Design the front half of a toy robot's base shell, 100,000 a year; it meets the rear half in the upright plane through the wheel axle. From the axle's middle, two round gearboxes of 43.7 mm lie on the axle line, each with a lug 14 mm high and 1.6 mm thick that reaches 23.8 mm forward, its inner face 29 mm out. From that face their motors point inward, 13 mm ahead of the axle, in sleeves 23.1 mm high and 18.1 mm fore and aft: 25 mm long, plus a 10 mm rear boss 2.3 mm high and a 2 mm shaft end that stands 1.3 mm out of it, with terminals 3 mm long, 6.6 mm above and below the boss's centre. A fixed waist post has a foot of 45 x 18.6 x 2.6 mm, its underside 31.7 mm up, and a 26 mm neck above; 0.15 N m tries to turn it. The trunk turns 36.3 mm up, the floor is 27 mm down, and 54 mm wheels begin 35.6 mm out, at first only 50 mm across. It must survive drops from 850 mm.

Everything inside is laid in from the seam, so all ribs run fore and aft and the shell leaves its mould straight forward. It is injection moulded in ABS, which is tough enough for a toy that gets dropped, with 1.5 mm walls and one degree of draft, 0.6 on ribs and bosses. The material alone doesn't prove the 850 mm drops: they must be tried on whole robots.

Bulkheads take the gearboxes. They are 1.2 mm thick at the seam but nearly 1.8 mm at the front wall, more than its own 1.5 mm. So are the waist post's ribs, and the screw bosses, whose holes end short of the wall, meet it as solid posts about 5.5 mm thick. The first mouldings must therefore be checked for sink marks outside, above all at the bosses. A socket with about 0.4 mm of play takes each lug. The motors' bosses leave 2 x (29 - 27.3) = 3.4 mm between them; a rib 3.2 mm wide fills that gap, just ahead of the shaft ends, and keeps both motors from backing out. Two thin leaves part the facing terminals.

The post's foot rests on two ribs 20 mm either side of the middle, under the shell's roof. Higher parts of the same ribs stop its edge. With the rear half they take the torque as a couple: 0.15 N m / 40 mm, or about 4 N each.

Four bosses take thread-forming screws from behind. Each ends in a 1.5 mm spigot that centres the other half.

CAD program (CadQuery, mm):

```python
"""Base front.

x runs to the robot's left, y to its back and z up from the floor. The axle lies at y = 0, z = 27, so a height in the brief is z - 27.
"""

import math
import cadquery as cq

WALL = 1.5
DRAFT = 1
PAST = 1  # a half body is lofted this far past its parting and cut back
LARGE_PILOT = 2.1
LARGE_BOSS = 5.2
SPIGOT = 1.5
PIN_D = 2
MOTOR_X = 13
CASE_R = 21.7
CASE_FLOOR = 1.6
LUG_X, LUG_W = 23.8, 14  # each gearbox's lugs, one to the front and one to the back: reach from the axle, height
MOTOR_L = 25
MOTOR_TAB_X = 6.63
MOTOR_REAR = 2.3
WHEEL_R = 27
UNIT_X = 29  # motor faces
DRUM_R, DRUM_Z = 29, 32
DRUM_END = (34.6, 2), (36.8, 27), (48.8, 62)  # x, z: the ends sweep out over the tyres
BASE_TOP = 63
DRUM = (0, 53), (14, 51.5), (22, 46), (28, 38.5), (32, 32.6), (36, 29.8), (42, DRUM_R), (54, DRUM_R)  # x, rise over its middle: it swells up to the waist
BULKHEAD_X = 31.5
BASE_SCREWS = (29, 54.5), (21.5, 10.5)  # x, z
POST_FOOT = 58.7
POST_EAR_W = 18.6
POST_NECK_R = 13
POST_RIB_X, POST_RIB_H = 20, 4.4


def sin(degrees):
    return math.sin(math.radians(degrees))


def cos(degrees):
    return math.cos(math.radians(degrees))


def tan(degrees):
    return math.tan(math.radians(degrees))


def both(x, *rest):
    """A place and its mirror image across x = 0."""
    return (x, *rest), (-x, *rest)


def boss(at, d, tip, root, draft=0.8):
    """A boss along y, at x, z: d across at its tip, widening toward its root."""
    length = tip - root
    return cq.Solid.makeCone(d / 2, d / 2 + length * tan(draft), length, cq.Vector(at[0], tip, at[1]), cq.Vector(0, -1, 0))


def pilot(mouth, way, d, depth):
    """A cored hole for a thread-forming screw, d across a little inside its mouth."""
    return cq.Solid.makeCone(d / 2 + 0.03, d / 2 + 0.03 - depth * tan(0.6), depth, cq.Vector(*mouth), cq.Vector(*way))


def rib(at, size, tip, root, draft=0.8):
    """A rib or pocket along y: size (x, z) at its tip, widening toward its root."""
    grow = abs(root - tip) * tan(draft)
    return (
        cq.Workplane("XZ", origin=(at[0], tip, at[1]))
        .rect(*size)
        .workplane(offset=tip - root)
        .rect(size[0] + 2 * grow, size[1] + 2 * grow)
        .loft(ruled=True)
    )


def storey(z0, z1, start=0, deep=80):
    """All that lies between two heights in front of y = start; floor and ceiling close in by the draft."""
    return rib((0, (z0 + z1) / 2), (160, z1 - z0), start, start - deep, draft=-DRAFT)


def even(rows, count, measure=2):
    """Rows at even steps, on curves that pass through the given ones and never overshoot them."""
    steps = [math.dist(a[:measure], b[:measure]) for a, b in zip(rows, rows[1:])]
    rates = [[(v - u) / h for u, v in zip(a, b)] for a, b, h in zip(rows, rows[1:], steps)]
    slopes = [rates[0], *([2 * p * q / (p + q) if p * q > 0 else 0 for p, q in zip(a, b)] for a, b in zip(rates, rates[1:])), rates[-1]]
    out = []
    for i in range(count):
        s, k = i * sum(steps) / (count - 1), 0
        while k < len(steps) - 1 and s > steps[k]:
            s, k = s - steps[k], k + 1
        t, h = s / steps[k], steps[k]
        out.append([(1 + 2 * t) * (1 - t) ** 2 * a + t * (1 - t) ** 2 * h * p + t * t * (3 - 2 * t) * b + t * t * (t - 1) * h * q
                    for a, b, p, q in zip(rows[k], rows[k + 1], slopes[k], slopes[k + 1])])
    return out


def drum(inset):
    """Half the drum with its swelling under the waist; its ends run long."""
    rows = even(DRUM, 19, 1)
    wires, r = [], DRUM_R - inset
    for k in range(1 - len(rows), len(rows)):
        x, rise = rows[abs(k)]
        a, b = rows[max(abs(k) - 1, 0)], rows[min(abs(k) + 1, len(rows) - 1)]
        rise -= inset * math.hypot(1, (b[1] - a[1]) / (b[0] - a[0]))
        points = [(PAST - (r + PAST) * cos(turn), DRUM_Z + (rise if turn > 0 else r) * sin(turn)) for turn in range(-90, 91, 15)]
        section = (
            cq.Workplane("YZ", origin=(math.copysign(x, k), 0, 0))
            .spline(points, tangents=[(-r * math.pi / 12, 0), (r * math.pi / 12, 0)], parameters=list(range(13)), scale=False)
            .close()
        )
        wires.append(section.val())
    return cq.Workplane(obj=cq.Solid.makeLoft(wires))


def drum_ends():
    """What is kept of the drum's length: the ends draw in by the draft."""
    ends = cq.Workplane("XZ")
    for depth in (0, 70):
        low, mid, high = [(x - depth * tan(DRAFT), z) for x, z in DRUM_END]
        ends = (
            ends.workplane(offset=depth)
            .moveTo(*low)
            .threePointArc(mid, high)
            .lineTo(high[0], high[1] + 30)
            .lineTo(-high[0], high[1] + 30)
            .lineTo(-high[0], high[1])
            .threePointArc((-mid[0], mid[1]), (-low[0], low[1]))
            .close()
        )
    return ends.loft(ruled=True)


def base_room(inset):
    return drum(inset).intersect(storey(-5, BASE_TOP - inset, 2 * PAST))


screws = [at for place in BASE_SCREWS for at in both(*place)]

# bulkheads that take the gear units, with a socket for each lug
half = cq.Workplane("XY")
for way in (-1, 1):
    half = half.union(rib((way * BULKHEAD_X, DRUM_Z), (1.2, 64), 0, -32, draft=0.6))
    half = half.union(rib((way * (UNIT_X + 0.9), WHEEL_R), (4.4, LUG_W + 2.8), 1.4 - LUG_X, -32))
half = half.cut(cq.Workplane("YZ", origin=(0, 0, WHEEL_R)).circle(CASE_R + 0.2).extrude(35, both=True))
for at in both(UNIT_X + CASE_FLOOR / 2, WHEEL_R):
    half = half.cut(rib(at, (CASE_FLOOR + 0.2, LUG_W + 0.2), -32, -20, draft=0.6))

# ribs that carry the waist post and keep it from turning
for x in (-POST_RIB_X, POST_RIB_X):
    half = half.union(rib((x, POST_FOOT - POST_RIB_H / 2 - 0.1), (1.3, POST_RIB_H), 0, -32, draft=0.6))
    half = half.union(rib((x, POST_FOOT + 1.3), (1.3, 5.6), -POST_EAR_W / 2 - 0.1, -32, draft=0.6))

# between the motors: a rib on their bosses holds them in their sleeves, and two leaves part their terminals
half = half.union(rib((0, WHEEL_R), (2 * (UNIT_X - MOTOR_L - MOTOR_REAR) - 0.2, 1.2), -MOTOR_X - PIN_D / 2 - 0.6, -32, draft=0.6))
for z in (-MOTOR_TAB_X, MOTOR_TAB_X):
    half = half.union(rib((0, WHEEL_R + z), (0.95, 5), 2 - MOTOR_X, -32, draft=0.6))
for at in screws:
    half = half.union(boss(at, LARGE_BOSS, 0, -32, 0.6))

half = half.intersect(base_room(WALL / 2))
shell = drum(0).intersect(storey(-5, BASE_TOP)).intersect(drum_ends()).cut(base_room(WALL))
half = half.union(shell)
half = half.cut(cq.Workplane("XY", origin=(0, 0, BASE_TOP - WALL - 0.5)).circle(POST_NECK_R + 0.1).extrude(WALL + 2.5))
for at in screws:
    half = half.union(boss(at, LARGE_BOSS - 0.4, SPIGOT, -1))
    half = half.cut(pilot((at[0], SPIGOT, at[1]), (0, -1, 0), LARGE_PILOT, 16.5))

result = half
```
